A microscope stand needs the same coarse-focus knob on both sides of its column. Measure outward from the metal face that the knob seats on.

That face has three M3 threads on a 17 mm radius, equally spaced. Gears in front of it sweep a 23.2 mm radius out to 10.5 mm, and a pin reaches 12.5 mm. The gears keep 5.5 mm clear of each screw's axis. Behind the face the knob must cover parts 49 mm across, back to -16.1 mm, but leave an adjusting collar beyond -18.1 mm in reach.

A 2.96 mm shaft passes through the centre. A nylon washer, 7 mm across, rubs at 14.9 mm with 11 N. On the right a 46 mm dial disc turns from 15.4 to 17.4 mm and needs an index mark.

Normal effort is up to 0.45 N m; a hand may reach 3 N m. 6,000 a year.

The knob is a hollow cover for the gears as well as a grip, so it is moulded in ABS with walls of about 2 mm. Six thousand a year pays for a mould.

It is 57 mm across at the column end and tapers to 51 mm, with 36 shallow flutes. At 28.5 mm radius, 0.45 N m takes 16 N of finger force. The skirt reaches back 16.6 mm, which covers the 49 mm parts and leaves the collar open. The inside narrows to 47 mm at its floor, 12.9 mm out, so it clears both gears and pin.

Three 8.6 mm bosses stand between the gears and reach the metal face. Each screw head sits deep inside on 2.5 mm of plastic, leaving 3.5 mm of a 6 mm screw in the metal. At 3 N m each screw carries 3,000 / (3 x 17) = 59 N.

A recess 46.8 mm wide and 2 mm deep takes the dial, with an index line on its rim. The long walls have draft.

The part in build123d (millimetres):

```python
"""Coarse knob. z runs outward from the column's middle plane; the metal face that the knob seats on is at web_y = 57.6."""

from math import cos, radians, sin, tan
from build123d import *

UP = (Align.CENTER, Align.CENTER, Align.MIN)
CUT = Mode.SUBTRACT
CLEAR = {3: 3.4, 4: 4.5, 5: 5.5}
draft, core_draft = 1, 2
last_t = 6
fine_d = 3
collar_y = 33.2
collar_t = 6.3
wave_gap = 2
brake_t = 1.5
brake_y = collar_y + collar_t + wave_gap
carrier_y = brake_y + brake_t
carrier_t = 8
output_y = carrier_y + 0.4
cup_y = output_y + last_t + 0.2
web_y = cup_y + carrier_t
knob_y, knob_l, knob_d, knob_end_d, knob_band, knob_wall, knob_flutes = 41, 33.5, 57, 51, 9, 2, 36
knob_face_y, knob_round = knob_y + knob_l - 2, 1.5
knob_screw_r, knob_screw_angles, knob_screw_y = 17, (60, 180, 300), web_y + 2.5
dial_d = 46


def rod(d, z0, z1, mode=Mode.ADD):
    with Locations((0, 0, z0)):
        Cylinder(d / 2, z1 - z0, align=UP, mode=mode)


def drafted(d, z0, z1, angle=core_draft, mode=Mode.ADD):
    """A boss or cored hole that is d across at z0 and widens toward z1."""
    wide = d / 2 + abs(z1 - z0) * tan(radians(angle))
    with Locations((0, 0, min(z0, z1))):
        Cone(*((d / 2, wide) if z1 > z0 else (wide, d / 2)), abs(z1 - z0), align=UP, mode=mode)


def turned(*points):
    """A solid of revolution about z from its (diameter, z) corners."""
    with BuildPart() as part:
        with BuildSketch(Plane.XZ):
            Polygon(*[(d / 2, z) for d, z in points], align=None)
        revolve(axis=Axis.Z)
    return part.part


def polar(r, angle):
    return r * cos(radians(angle)), r * sin(radians(angle))


def fluted(d, count, flute_d, depth):
    with BuildSketch() as sketch:
        Circle(d / 2)
        with PolarLocations((d + flute_d) / 2 - depth, count, 180 / count):
            Circle(flute_d / 2, mode=CUT)
    return sketch.sketch


knob_screws = [polar(knob_screw_r, a) for a in knob_screw_angles]


def knob_room():
    """What the core forms in a coarse knob."""
    floor = knob_face_y - knob_wall
    with BuildPart() as part:
        add(turned((0, knob_y), (knob_d - 2 * knob_wall, knob_y), (knob_d - 2 * knob_wall - 0.6, knob_y + knob_band - 2), (knob_end_d - 2 * knob_wall, floor), (0, floor)))
        with Locations(*knob_screws):
            drafted(8.6, web_y, floor, 0.5, CUT)
    return part.part


band_y, end_y = knob_y + knob_band, knob_y + knob_l
with BuildPart() as part:
    drafted(knob_d - 0.3, band_y, knob_y, draft)
    fillet(part.edges().sort_by(Axis.Z)[0], knob_round)
    loft([Pos(0, 0, band_y) * fluted(knob_d - 0.6, knob_flutes, 3, 0.5), Pos(0, 0, end_y) * fluted(knob_end_d, knob_flutes, 3, 0.5)])
    drafted(dial_d + 0.8, knob_face_y, end_y, mode=CUT)
    add(knob_room(), mode=CUT)
    rod(fine_d + 0.8, knob_y, end_y, CUT)
    with Locations(*knob_screws):
        drafted(6, knob_screw_y, end_y, 0.5, CUT)
        rod(CLEAR[3], web_y, end_y, CUT)
    with Locations((dial_d / 2 + 1.2, 0, end_y)):  # the index that the dial is read against
        Box(3, 0.6, 0.6, mode=CUT)

result = part.part
```
